- Purpose: keep the soft neck of a suction cup from spreading, so that the fitting inside can't pull out. One ring serves two cup sizes.
- Datum: the cup's shoulder, flat to at least 22.2 mm across. Above it the neck is 18.6 mm across for 3.4 mm, with a 0.8 mm radius at its foot.
- Over that comes a rubber flange of 50 Shore A, 20 mm across on one size and 19.5 on the other. Its bore is 9 mm, narrowing at its underside to 8.4 on the first and 8.1 on the second.
- The ring is pushed straight down over the flange, wetted, and must not come off again.
- In use the neck presses outwards with up to 1.6 MPa.
- Air up to 40 °C; the ring never touches the work.
- 40,000 a year.

The flange can fold but its rubber can't shrink, so the bore must let all of it through. At its underside the 20 mm flange has 259 mm² of rubber, and an 18.4 mm bore offers 266 mm². That bore also squeezes the 18.6 mm neck lightly.

The lower end opens at 20° to 20.2 mm. This funnel centres the ring on the flange, folds it in by up to 0.8 mm a side, and leaves space for the radius at the neck's foot. The upper end is flat, so the flange springs out over it and locks it.

At 40,000 a year an injection mould pays, and PA6 is stiff enough. The pressure gives 1.6 × 18.4 × 3.4 / 2 = 50 N of hoop force on about 3.5 mm² of section, or 14 MPa; moist PA6 takes about 40. The outside is 21.2 mm, within the shoulder. The mould parts where the funnel ends, with 1° of draft both ways.

CAD program (OpenSCAD, mm):

```openscad
// Ring 30 40.

$fn = 192;

// sizes 30 and 40 share their fitting, and so one ring
d = 21.2;
height = 3.4;
bore = 18.4;
funnel = 20.2;
edge = 0.4;

RING_DRAFT = 1;
FUNNEL_ANGLE = 20;  // to the axis
CORNER_STEPS = 16;

function unit(v) = v / norm(v);

// Rounds the corner of a section, whose points run counterclockwise.
function round_corner(before, corner, after, radius) =
    let (
        u = unit(before - corner),
        v = unit(after - corner),
        half = acos(u * v) / 2,
        centre = corner + unit(u + v) * radius / sin(half),
        first = corner + u * radius / tan(half) - centre,
        start = atan2(first[1], first[0]),
        sweep = 180 - 2 * half
    )
    [for (i = [0 : CORNER_STEPS])
        let (a = start + sweep * i / CORNER_STEPS)
        centre + radius * [cos(a), sin(a)]];

// How high a lead-in from one diameter to the other is.
function lead_length(wide, narrow, angle) = (wide - narrow) / 2 / tan(angle);

// The height at which the ring's funnel ends in its bore. It is drafted both ways from there.
parting = lead_length(funnel, bore, FUNNEL_ANGLE);
slope = tan(RING_DRAFT);
below = parting * slope;
above = (height - parting) * slope;

funnel_mouth = [funnel / 2, 0];
foot = [d / 2 - below, 0];
parting_outside = [d / 2, parting];
top_outside = [d / 2 - above, height];
top_inside = [bore / 2 + above, height];
parting_inside = [bore / 2, parting];

module section() {
    polygon(concat(
        [funnel_mouth],
        round_corner(funnel_mouth, foot, parting_outside, edge),
        [parting_outside],
        round_corner(parting_outside, top_outside, top_inside, edge),
        round_corner(top_outside, top_inside, parting_inside, edge),
        [parting_inside]
    ));
}

rotate_extrude() section();
```
